- Carries the ball of a rod end that pulls one finger of a prosthetic hand.
- Stack, from the ball's outer face: ball of 6 mm with flats 4.6 mm apart and a 3 mm bore, then a steel rocker 3 mm thick with a 2.98 mm hole.
- A crank turns 0.1 mm beyond the rocker's far face, and nothing may touch it.
- The ball must not slide off the open end.
- Pull: about 230 N, square to the pin, at the middle of the ball. It rises and falls with every grip.
- Greased, behind a glove.
- Two in each hand, 600 a year.

The pin stands out of the rocker on one side only, so bending sets its strength. The pull acts 2.3 mm from the rocker: 230 × 2.3 = 529 Nmm over 2.65 mm³ is 200 MPa. 42CrMo4 bar bought hardened and tempered carries that, and needs no heat treatment after turning.

The shank is 3 mm, to suit the ball, and presses 0.02 mm tight into the rocker. It ends 0.2 mm below the far face, so the crank passes freely. A 0.3 mm chamfer starts it in the hole.

A head 4.5 mm across and 0.8 mm thick keeps the ball on. The ball's flat is only 3.9 mm wide, so the head covers it all round. Head and shank come from one clamping, and the whole pin is 8.2 mm long.

The model, in CadQuery:

```python
"""Ball pin."""

import cadquery as cq

PIN = 3
ROCKER_THICK = 3
BALL_WIDTH = 4.6
BALL_PIN_PROFILE = [(2.5, BALL_WIDTH + ROCKER_THICK - 0.2), (PIN, BALL_WIDTH + ROCKER_THICK - 0.5), (PIN, 0), (4.5, 0), (4.5, -0.8)]


def turned(profile):
    """A profile of (diameter, z), revolved about z."""
    return (
        cq.Workplane("XZ")
        .polyline([(d / 2, z) for d, z in profile])
        .close()
        .revolve(360, (0, 0, 0), (0, 1, 0))
    )


profile = BALL_PIN_PROFILE

result = turned([(0, profile[0][1]), *profile, (0, profile[-1][1])])
```
